This arm joins one rear rotor of a spraying drone to its frame, and all lines to that rotor run inside it.

- Datum: the arm's outer end. The inner end lies 569.9 mm from it.
- Both ends sit in sockets of 40.1 mm bore, 60 mm deep.
- Outer socket: a level 4 mm cross pin, 25 mm from the datum.
- Inner socket: an upright 4 mm bolt, 557.9 mm from the datum. Looking outward, its top leans 2.5° to the left. It sets the rotor's tilt.
- Antenna leads enter from above and below, 384.4 mm from the datum, through grommets for 8 mm holes.
- Inside run three 4 mm leads, an 8 mm hose and two thin antenna leads.
- The rotor's axis stands 30 mm beyond the datum and lifts with up to 141 N.
- 3,000 a year, outdoors. No carbon composite is available.

A round stock tube fits both sockets, hides the lines and needs no mould or die: it is sawn, drilled in a jig and painted. 6061-T6 gives strength at a modest price.

The wall is 1.5 mm. At the inner socket's mouth the bending moment is 141 × 0.539 = 76 N·m, and 1,683 mm³ of section modulus makes that 45 MPa. The antenna holes lie in the top and bottom fibres, where they cost most. There 58 N·m over 1,240 mm³ gives 47 MPa, and roughly three times as much at the holes' edges. That is below yield, but it is the place to watch in fatigue.

The 37 mm bore leaves room for every line. The bolt hole is 4.1 mm, close enough to hold the rotor upright within a fraction of a degree. It is drilled at its own 2.5° lean, so this tube can't be exchanged with a left one.

The model, in CadQuery:

```python
"""Rear right arm."""

import math
import cadquery as cq

MOTOR_XY = 530  # half the side of the motor square
POD_Z = 288  # seam of the pod shells
DIHEDRAL = 3
ARM_D, ARM_WALL = 40, 1.5
ARM_SWEEP = {1: 50, -1: 40}  # front and rear arms, off the long axis
ARM_START = {1: 22, -1: 30}  # from the beam to the tube's inner end
ARM_BOLT_AT, ARM_PIN_AT = 12, 25  # from the tube's inner and outer end
ARM_BOLT_HOLE = 4.1  # in seat and tube: the bolt clocks the rotor's axis within 0.4 degrees
SLEEVE_MOUTH = (-97, 26)
TUBE_END = 67  # from the sleeve's mouth to the tube's end
BEAM_X = 125
MAST_AT = 414
MAST_WAY = 8  # for the antenna leads
UP = (0, 0, 1)


def arm_way(side, end):
    out, up = math.sin(math.radians(ARM_SWEEP[end])), math.sin(math.radians(DIHEDRAL))
    return cq.Vector(side * out, end * math.sqrt(1 - out**2 - up**2), up)


def pod_plane(side, end):
    way = arm_way(side, end)
    return cq.Plane(origin=(side * MOTOR_XY, end * MOTOR_XY, POD_Z), xDir=(way.x, way.y, 0), normal=UP)


def seat_plane(side, end):
    """Origin where the arm's axis meets the beam, x along the arm, y toward the beam."""
    way, mouth = arm_way(side, end), pod_plane(side, end).toWorldCoords((SLEEVE_MOUTH[0], 0, 0))
    origin = mouth - way * ((mouth.x - side * BEAM_X) / way.x)
    return cq.Plane(origin=origin, xDir=way, normal=cq.Vector(side, 0, 0).cross(way))


def arm_length(end):
    tube_end = cq.Vector((cq.Location(pod_plane(1, end)) * MOUNT_IN_POD).toTuple()[0])
    return (tube_end - seat_plane(1, end).origin).Length - ARM_START[end]


def arm_bolt(side, end):
    """The place of the cross bolt in the tube's frame; it leans one way on the right and the other on the left."""
    mount = cq.Location(pod_plane(side, end)) * MOUNT_IN_POD
    return mount.inverse * cq.Location(seat_plane(side, end)) * cq.Location((ARM_START[end] + ARM_BOLT_AT, 0, 0))


MOUNT_IN_POD = cq.Location((SLEEVE_MOUTH[0], 0, 0), (0, 1, 0), -DIHEDRAL) * cq.Location((TUBE_END, 0, 0))
MAST_ON_TUBE = (MAST_AT + SLEEVE_MOUTH[0]) / math.cos(math.radians(DIHEDRAL)) + TUBE_END
side = 1
end = -1

length = arm_length(end)
tube = cq.Workplane("YZ").circle(ARM_D / 2).circle(ARM_D / 2 - ARM_WALL).extrude(-length)

pin_hole = cq.Workplane("XZ", origin=(-ARM_PIN_AT, 0, 0)).circle(2).extrude(ARM_D, both=True)
bolt_hole = cq.Workplane(cq.Plane(arm_bolt(side, end))).circle(ARM_BOLT_HOLE / 2).extrude(ARM_D, both=True)
mast_hole = cq.Workplane("XY", origin=(-MAST_ON_TUBE, 0, 0)).circle(MAST_WAY / 2).extrude(ARM_D, both=True)

result = tube.cut(pin_hole).cut(bolt_hole).cut(mast_hole)
```
